This piece joins a gripper to a robot's wrist flange. Put z = 0 on the flange's face and x, y on its axis.

The flange follows ISO 9409-1-50-4-M6: four M6 threads on a 50 mm circle at 45°, a 31.5 H7 recess 12 mm deep, and a 6 mm dowel standing out 6 mm at x 0, y +25.

The gripper body spans z 42 to 130. Its mounting face lies at y −5, looking up. At x 0 it takes M4 screws from below at z 56 and 72, and 3 mm dowels at z 48 and 64. A camera plate lies on z = 10 and is held by two M4 screws at x ±8, y −24. A cover leaves room up to y +7.5 beyond z 14.

Load: 3 kg in all, centred 100 mm from the flange, in any direction. Humid greenhouse; 20 a year.

The gripper must return to the same place after each change, so both joints are located by fits and only clamped by screws.

I turn a 68 mm disc, 10 mm thick, with a 31.46 mm spigot that centres in the flange. Four M6 screws are countersunk so that the camera plate lies flat. The flange's dowel enters a 6.1 mm hole and sets the angle.

From the same 6061 bar a tongue is milled, 18 × 10 mm, reaching to z 80. It carries the gripper's threads and two reamed dowel holes. At its root, 3 kg at 90 mm gives 2.6 Nm. Across the 10 mm thickness that is 2,650 / 300 = 9 MPa, so stiffness and thread depth set the size, not strength. Cutting disc and tongue from one piece avoids another joint that could shift. Tumbling takes off the burrs, and 6061 stands the damp.

The part in CadQuery (millimetres):

```python
"""Tool adapter."""

import cadquery as cq

CLEARANCE = {1.6: 1.8, 2.5: 2.9, 3: 3.4, 4: 4.5, 5: 5.5, 6: 6.6, 8: 9, 10: 11}
SUNK_HEAD = 2.24  # ISO 10642: head over thread
FLANGE_PCD = 50
FLANGE_BORE = 31.5
FLANGE_DOWEL = 6
PLAY = 0.04
ADAPTER_D = 68
ADAPTER_T = 10
TONGUE = (18, 10, 80)
GRIPPER_SCREWS = (56, 72)
GRIPPER_DOWELS = (48, 64)
GRIPPER_DOWEL = (3, 10)
CAMERA_PLATE_SCREWS = ((-8, -24), (8, -24))

# (diameter, z) corners of half the section
ADAPTER = [(0, -4), (FLANGE_BORE - PLAY - 1, -4), (FLANGE_BORE - PLAY, -3.5), (FLANGE_BORE - PLAY, 0), (ADAPTER_D, 0), (ADAPTER_D, ADAPTER_T), (0, ADAPTER_T)]


def make_tool_adapter():
    flange = (
        cq.Workplane("XZ")
        .polyline([(d / 2, z) for d, z in ADAPTER])
        .close()
        .revolve(360, (0, 0, 0), (0, 1, 0))
        .faces(">Z")
        .workplane(origin=(0, 0, ADAPTER_T))
        .polarArray(FLANGE_PCD / 2, 45, 360, 4)
        .cskHole(CLEARANCE[6], SUNK_HEAD * 6, 90)
        .faces(">Z")
        .workplane(origin=(0, 0, ADAPTER_T))
        .pushPoints([(0, FLANGE_PCD / 2)])
        .hole(FLANGE_DOWEL + 0.1)
        .faces(">Z")
        .workplane(origin=(0, 0, ADAPTER_T))
        .pushPoints(CAMERA_PLATE_SCREWS)
        .hole(4)
    )
    tongue = (
        cq.Workplane("XY", origin=(0, 0, ADAPTER_T))
        .rect(TONGUE[0], TONGUE[1])
        .extrude(TONGUE[2] - ADAPTER_T)
        .edges("|Z")
        .fillet(1)
        .faces("<Y")
        .workplane(origin=(0, 0, 0))
        .pushPoints([(0, z) for z in GRIPPER_SCREWS])
        .hole(4)
        .faces("<Y")
        .workplane(origin=(0, 0, 0))
        .pushPoints([(0, z) for z in GRIPPER_DOWELS])
        .hole(GRIPPER_DOWEL[0])
    )
    return flange.union(tongue)


result = make_tool_adapter()
```
